Two flat aluminium plates form the centre of a drone. Between the arms they need support, so that they stay 45 mm apart, face to face.

Your part stands upright at each of four places, 139 mm fore or aft of the centre and 56 mm to either side. Each plate has a 3.4 mm hole there for an M3 x 8 button-head screw. The lower plate is 2 mm thick and the upper one 3 mm. The upper plate comes off for service, while the part stays on the lower one.

The load is the screws' own pull, up to 1.5 kN. It is dry inside the hull, and weight counts. We use 200 a year.

A plain round rod with a thread in each end does this job. I make it from 6061 bar: faced to 45 mm, chamfered and tapped.

The diameter is 7 mm. After the 0.4 mm chamfer, the end face is 6.2 mm across. The plate has a 3.4 mm hole, so they touch on a ring of 6.2 mm outside and 3.4 mm inside, or 21 mm². A screw's 1.5 kN presses on it with 71 MPa, well within what the alloy bears.

The M3 threads are 7 mm deep. An 8 mm screw enters 6 mm through the lower plate and 5 mm through the upper, so neither reaches the end of its thread. Separate threads let the upper screw come out while the lower one still holds the rod.

Both ends are alike, so it can't be fitted the wrong way up.

CAD program (build123d, mm):

```python
"""Standoff."""

from build123d import *

INNER_H = 40
EDGE = 0.4
CLAMP_FLOOR = 5
CLAMP_TAP = 7
DECK_GAP = CLAMP_FLOOR + INNER_H
STANDOFF_D = 7
PITCH = {2.5: 0.45, 3: 0.5, 4: 0.7, 5: 0.8, 6: 1}
Z = Vector(0, 0, 1)
ON_FLOOR = (Align.CENTER, Align.CENTER, Align.MIN)
CUT = Mode.SUBTRACT


def boss(at, way, d, length, mode=Mode.ADD):
    with Locations(Plane(at, z_dir=way)):
        Cylinder(d / 2, length, align=ON_FLOOR, mode=mode)


def bore(at, way, d, depth):
    boss(at, way, d, depth, CUT)


def tapped(at, way, d, depth):
    """A blind thread, drilled three pitches deeper."""
    bore(at, way, d, depth)
    bore(at, way, d - PITCH[d], depth + 3 * PITCH[d])


d = STANDOFF_D
length = DECK_GAP
depth = CLAMP_TAP

with BuildPart() as rod:
    boss((0, 0, 0), Z, d, length)
    chamfer(rod.edges().filter_by(GeomType.CIRCLE), EDGE)
    tapped((0, 0, 0), Z, 3, depth)
    tapped((0, 0, length), -Z, 3, depth)

result = rod.part
```
